This flat part carries a removable plate stage out through a slot in a dispenser's housing. Datum: the microplate's centre, x forward, y right, and the carrier's top face.

- A yoke 8 x 60 mm sits on top, its rear face at x = -75, held by three M3 screws at x = -71, y = -26, 0 and 26. It lets the carrier slide back by 4.5 mm, and a sprung ball presses it onto its stop at either end.
- Behind the yoke is the shuttle that it slides in, 60 mm wide, with its front at x = -79.5. The plate under the shuttle is level with the carrier.
- The stage slides in from the front on two 5 mm posts, which seat at x = -57, y = ±55. Their flanges hook 3.2 mm below the top face.
- A plunger bush, 6 mm outside, sits at x = -54, y = 0. Two M4 levelling screws sit at x = -31, y = ±42.
- Two fixed 10 mm rollers run at x = -90, level with the carrier. The left one moves from y = -62, still clear, to -49, where the carrier must be fully back. The right one moves from 72 to 39 and must bring it forward again.

The slot is 10 mm high. The load is 7 N at the datum; liquids may splash. 300 a year.

Post flanges 3.2 mm below the top face call for 3 mm sheet, which leaves 0.2 mm of play. Strength isn't the limit: 7 N at 67 mm from the yoke gives about 5 MPa across the yoke's 60 mm of width. Stainless 304 stands splashes, and laser cutting gives the whole outline, cams included, in one flat piece.

Two open slots, 5.2 mm wide, receive the posts from the front. At the rear left, a finger reaches behind the roller. Its edge slopes 5 mm over a length of 10 mm, so stage travel draws the carrier back. At the rear right, an edge in front of the other roller slopes 5 mm over 14 mm and pushes it forward. Past each ramp a straight edge clears its roller by 0.1 mm, so the roller doesn't stay loaded.

The bush hole is reamed to 5.98 mm for a press fit. Threads for the yoke and levelling screws are tapped straight into the sheet.

The part in CadQuery (millimetres):

```python
"""Carrier."""

import cadquery as cq

PRESS = 0.02
GRIP = 0.1
CARRIAGE_W = 27
STAGE_X = 228
CARRIER_T = 3
RAIL_X = 135
SHIFT, SHUTTLE_X, SHUTTLE, YOKE = 4.5, RAIL_X - STAGE_X, (CARRIAGE_W, 60, 14), (8, 60, 12)  # the carrier slides on two rods, for the second pass of 384 wells
YOKE_X = SHUTTLE_X + CARRIAGE_W / 2 + SHIFT
YOKE_HOLES = [(YOKE_X + YOKE[0] / 2, y) for y in (-26, 0, 26)]
CAMS = [(138, -119), (138, 119)]
CAM_D = 10
CARRIER_HALF, RAMP_H, RAMP_YS = 61, 5, (-51, 47)
POSTS = [(-57, -55), (-57, 55)]
POST_D = 5
LEVELLERS = [(-31, -42), (-31, 42)]
PLUNGER_X = -54
PLUNGER_BUSH = (6, 10)

slot_x, half, wing, (left, right) = POSTS[0][0], CARRIER_HALF, SHUTTLE[1] / 2 + 2, RAMP_YS
ahead, behind = CAMS[1][0] - STAGE_X + CAM_D / 2 + GRIP, CAMS[0][0] - STAGE_X - CAM_D / 2 - GRIP + SHIFT

outline = [
    (slot_x + 5, -half), (slot_x + 5, -48), (-26, -48), (-26, 48), (slot_x + 5, 48), (slot_x + 5, half),
    # The right ramp brings it forward on the way home; the left one draws it back past the last column
    (ahead + RAMP_H, half), (ahead, right), (ahead, wing), (YOKE_X, wing),
    (YOKE_X, -wing), (behind - 2 * RAMP_H, -wing), (behind - 2 * RAMP_H, -half), (behind - RAMP_H, -half), (behind, left),
    (behind, left + 8), (ahead + RAMP_H, left + 8), (ahead + RAMP_H, -half),
]

result = (
    cq.Workplane("XY")
    .polyline(outline)
    .close()
    .extrude(-CARRIER_T)
    .pushPoints([(x + 5, y) for x, y in POSTS])
    .slot2D(10 + POST_D + 0.2, POST_D + 0.2)
    .cutBlind(-CARRIER_T)
    .edges("|Z")
    .filter(lambda e: abs(e.Center().x - slot_x) > 3)
    .fillet(1.5)
    .pushPoints(YOKE_HOLES)
    .hole(3)
    .pushPoints(LEVELLERS)
    .hole(4)
    .pushPoints([(PLUNGER_X, 0)])
    .hole(PLUNGER_BUSH[0] - PRESS)
)
```
